We need the scrubbing surface for the rollers of a pool robot, as a replaceable cover for half a roller: 80,000 a year. It goes round a 60 mm plastic tube and runs from the roller's middle, where its twin begins, to a 67 mm flange 146.5 mm away. A screw head, 5.5 mm across and 2.4 mm high, stands on the tube 137.5 mm from the middle. A loose stainless rod, 2 mm thick and 143 mm long, is there to close the cover. The flange is a separate piece: it is pushed into the tube's end after the cover and the rod are on, and the screw then holds it.

The floor lies 42 mm below the roller's axis and the tips should just reach it; the robot's body stands 46 mm from the axis. The cover drives as well as scrubs, in both directions and in chlorinated water. A jammed roller puts up to 40 N on its tips.

To be replaceable the cover must open along one side, and to drive it must grip the tube. I mould it round in EPDM, with a bore 1.3 mm under the tube's diameter. Closed, it stretches by about 2%, which gives some 42 N of hoop tension at a modulus of 4 MPa. At a friction of 0.4 that holds 2π × 42 × 0.4 = 106 N at the tube, where 40 N at the tips asks for 56 N. A 5.8 mm hole over the screw head is a second stop against slipping.

The two edges of the seam carry six tabs by turns, and the rod runs through all of them. Windows open the rod's channel inward and outward alternately, so every tab is a closed eye and the mould can still form it.

Eighteen rows of fins, about 2.2 mm thick, stand 8.6 mm high and reach a radius of 41.4 mm as moulded. Stretched over the tube, whose radius is 0.65 mm more than the bore's, their tips stand at about 42 mm and just reach the floor. Moulded to 42 mm, they would stand at about 42.6 mm, which is 0.6 mm too far. Slits, staggered from row to row, let short lengths bend on their own. A ring of studs stands near the flange.

The part in FreeCAD (millimetres):

```python
"""Brush wrap."""

import FreeCAD as App
import Part
from FreeCAD import Vector

BRUSH_R, WRAP_T, WRAP_GRIP, FIN_T, FIN_ROWS, STUD_X = 41.4, 2.8, 0.65, 2.2, 18, 142  # BRUSH_R is as moulded; on the tube the tips stand at 42
FIN_GROUPS = ((4, 70), (78, 135))
FIN_SPLITS = ((0.5,), (0.3, 0.72), (0.18, 0.6))  # where the fins of three rows in turn are slit
TUBE_D = 60
TUBE_HALF = 146.5
ROD_D, ROD_R, ROD_START, TUBE_SCREW_X = 2, 32.4, 3, 137.5
SEAM_TABS, SEAM_STRAPS, SEAM_EYE, SEAM_GAP = 6, 5, 3, 1.1  # straps to a tab; an eye's outside radius


def slab(points, start, end):
    corners = [Vector(x, y, start) for x, y in points]
    return Part.Face(Part.makePolygon(corners + corners[:1])).extrude(Vector(0, 0, end - start))


def block(x, y, z):
    return Part.makeBox(x[1] - x[0], y[1] - y[0], z[1] - z[0], Vector(x[0], y[0], z[0]))


def fin_spans(row):
    for start, end in FIN_GROUPS:
        marks = [start - 1, *(round(start + f * (end - start)) for f in FIN_SPLITS[row % 3]), end + 1]
        yield from ((a + 1, b - 1) for a, b in zip(marks, marks[1:]))


def eye_window(inside, start, end):
    """A slot with a round bottom that holds the rod."""
    mouth, r = (25, -ROD_D / 2) if inside else (BRUSH_R, ROD_D / 2)
    corners = [Vector(ROD_R, -r, start), Vector(mouth, -r, start), Vector(mouth, r, start), Vector(ROD_R, r, start)]
    arc = Part.Arc(corners[3], Vector(ROD_R - r, 0, start), corners[0]).toShape()
    return Part.Face(Part.Wire(Part.makePolygon(corners).Edges + [arc])).extrude(Vector(0, 0, end - start))


def eye_windows(inside):
    """Windows open the rod's channel to the inside and to the outside by turns, so that each tab has straps on both sides of the rod and is a closed eye."""
    tab, windows = TUBE_HALF / SEAM_TABS, []
    strap = (tab - 2 * SEAM_GAP) / SEAM_STRAPS
    for k in range(SEAM_TABS):
        for step in range(0 if inside else 1, SEAM_STRAPS, 2):
            start = k * tab + SEAM_GAP + step * strap
            ends = max(start - (0 if step else SEAM_GAP), ROD_START), start + strap + (SEAM_GAP if step == SEAM_STRAPS - 1 else 0)
            windows.append(eye_window(inside, *ends))
    return windows


def make_brush_wrap():
    inner, outer, step = TUBE_D / 2 - WRAP_GRIP, TUBE_D / 2 + WRAP_T, 360 / FIN_ROWS
    origin, axis = Vector(0, 0, 0), Vector(0, 0, 1)
    base, length = Vector(0, 0, 0.25), TUBE_HALF - 0.5
    wrap = Part.makeCylinder(outer, length, base).cut(Part.makeCylinder(inner, length, base))

    fin = [(outer - 1, -FIN_T / 2 - 0.2), (BRUSH_R - 0.5, -FIN_T / 2 + 0.2), (BRUSH_R, 0), (BRUSH_R - 0.5, FIN_T / 2 - 0.2), (outer - 1, FIN_T / 2 + 0.2)]
    fins = [slab(fin, *span).rotated(origin, axis, step * (row + 0.5)) for row in range(FIN_ROWS) for span in fin_spans(row)]
    stud = Part.makeSphere(3.4, Vector(outer - 0.4, 0, STUD_X), Vector(1, 0, 0), 0, 90, 360)
    studs = [stud.rotated(origin, axis, step * (row + 0.5)) for row in range(FIN_ROWS)]

    # the seam: the two edges end in eyes by turns, and the lock rod runs through all of them
    top, tab, wide = ROD_R + SEAM_EYE, TUBE_HALF / SEAM_TABS, SEAM_EYE + SEAM_GAP
    seam = slab([(inner + 0.5, -3.8), (top, 0.2 - SEAM_EYE), (top, SEAM_EYE - 0.2), (inner + 0.5, 3.8)], 0.25, TUBE_HALF - 0.25)
    wrap = wrap.multiFuse(fins + studs + [seam]).removeSplitter()
    gaps = []
    for k in range(SEAM_TABS):
        side = 1 if k % 2 else -1
        gaps.append(block((25, top + 1), sorted((side * SEAM_EYE, side * wide)), (k * tab - SEAM_GAP / 2, (k + 1) * tab + SEAM_GAP / 2)))
    gaps += [block((25, top + 1), (-wide, wide), (k * tab - SEAM_GAP / 2, k * tab + SEAM_GAP / 2)) for k in range(1, SEAM_TABS)]
    wrap = wrap.cut(gaps[0].multiFuse(gaps[1:]).removeSplitter())
    for window in eye_windows(True) + eye_windows(False):
        wrap = wrap.cut(window)
    return wrap.cut(Part.makeCylinder(5.8 / 2, 20, Vector(-20, 0, TUBE_SCREW_X), Vector(-1, 0, 0)))  # the head of the end's screw keeps the wrap from slipping


result = make_brush_wrap()
Part.show(result)
```
